We need a plate that carries a small gearmotor in a robot hand and also shuts in the bearing of the worm that it drives. The worm's axis is the datum. On one side lies a bearing 10 mm across, flush with its shelf, whose inner ring turns and measures 6.9 mm at its shoulder. The shelf has M2 threads 10.3 mm to one side of the axis and 8.3 mm to the other. On the other side sits the motor, 12 x 10 mm, with a 4 mm boss and two M1.6 threads, 2 mm deep and 9 mm apart, on the same line. The motor must be fitted to the plate first, on the bench. The worm can push on the bearing with 127 N. Yearly need: 20.

The motor's screws go in from the bearing's side, so their heads must vanish below that face. This sets the thickness: 1.7 mm of counterbore for a 1.6 mm head, and 1.3 mm of metal under it, make 3 mm. An M1.6 x 3 screw then enters the motor by 1.7 mm, short of the thread's end.

A recess 8 mm across and 0.4 mm deep clears the turning inner ring, while the face around it, between the sunk screw heads, holds the outer ring. A 4 mm reamed hole centres the motor's boss on the worm.

The plate is milled from 7075, 11 mm wide and 23.4 mm long, with rounded corners. Its two outer holes are 2.4 mm, so the M2 screws leave some play to line the motor up. With 127 N in the middle it bends with about 580 N mm, and the section beside the boss hole sees some 75 MPa.

The model, in build123d:

```python
"""Motor plate. The opposition motor is screwed to it on the bench; it shuts the worm's bearing in."""

from collections import namedtuple
from build123d import *

Drilled = namedtuple("Drilled", "at way d depth kind sink", defaults=("drill", 0))
NZ = (0, 0, -1)
SIDES = (1, -1)
PITCH = {1.6: 0.35, 2: 0.4, 2.5: 0.45, 3: 0.5, 4: 0.7, 5: 0.8}
TAP_RUNOUT = 3  # pitches of core hole under a blind thread
PLATE_W, PLATE_Y, PLATE_T, PLATE_SCREWS, PLATE_RELIEF_D, PLATE_RELIEF = 11, (-10.7, 12.7), 3, [(0, 10.3), (0, -8.3)], 8, 0.4
N20_BOSS = 4
N20_APART = 9
N20_SCREWS = [(0, side * N20_APART / 2) for side in SIDES]
PLATE_HEAD_SUNK = 1.7
PLATE_HOLES = [Drilled((0, 0, 0), NZ, PLATE_RELIEF_D, PLATE_RELIEF, "flat"), Drilled((0, 0, -PLATE_RELIEF), NZ, N20_BOSS, PLATE_T - PLATE_RELIEF, "ream"),
               *(Drilled((x, y, 0), NZ, 3.3, PLATE_HEAD_SUNK, "flat") for x, y in N20_SCREWS),
               *(Drilled((x, y, -PLATE_HEAD_SUNK), NZ, 1.8, PLATE_T - PLATE_HEAD_SUNK) for x, y in N20_SCREWS),
               *(Drilled((x, y, 0), NZ, 2.4, PLATE_T) for x, y in PLATE_SCREWS)]
UPRIGHT = (Align.CENTER, Align.CENTER, Align.MIN)
CUT = Mode.SUBTRACT


def about(width, middle=0):
    return middle - width / 2, middle + width / 2


def block(x, y, z, mode=Mode.ADD):
    with Locations((sum(x) / 2, sum(y) / 2, sum(z) / 2)):
        Box(abs(x[1] - x[0]), abs(y[1] - y[0]), abs(z[1] - z[0]), mode=mode)


def rod(d, start, way, length, mode=Mode.ADD):
    with Locations(Plane(start, z_dir=way)):
        Cylinder(d / 2, length, align=UPRIGHT, mode=mode)


def rounded(x, y, z, axis, radius):
    """A block whose four edges along the axis are rounded: here the plate itself."""
    with BuildPart() as shape:
        block(x, y, z)
        fillet(shape.edges().filter_by(axis), radius)
    return shape.part


def drill(holes):
    for hole in holes:
        rod(hole.d, hole.at, hole.way, hole.depth, CUT)
        if hole.kind == "tap":
            rod(hole.d - PITCH[hole.d], hole.at, hole.way, hole.depth + TAP_RUNOUT * PITCH[hole.d], CUT)
        if hole.sink:
            with Locations(Plane(hole.at, z_dir=hole.way)):
                Cone(hole.sink / 2, hole.d / 2 - 0.1, (hole.sink - hole.d) / 2 + 0.1, align=UPRIGHT, mode=CUT)


with BuildPart() as part:
    add(rounded(about(PLATE_W), PLATE_Y, (-PLATE_T, 0), Axis.Z, 3))
    drill(PLATE_HOLES)

result = part.part
```
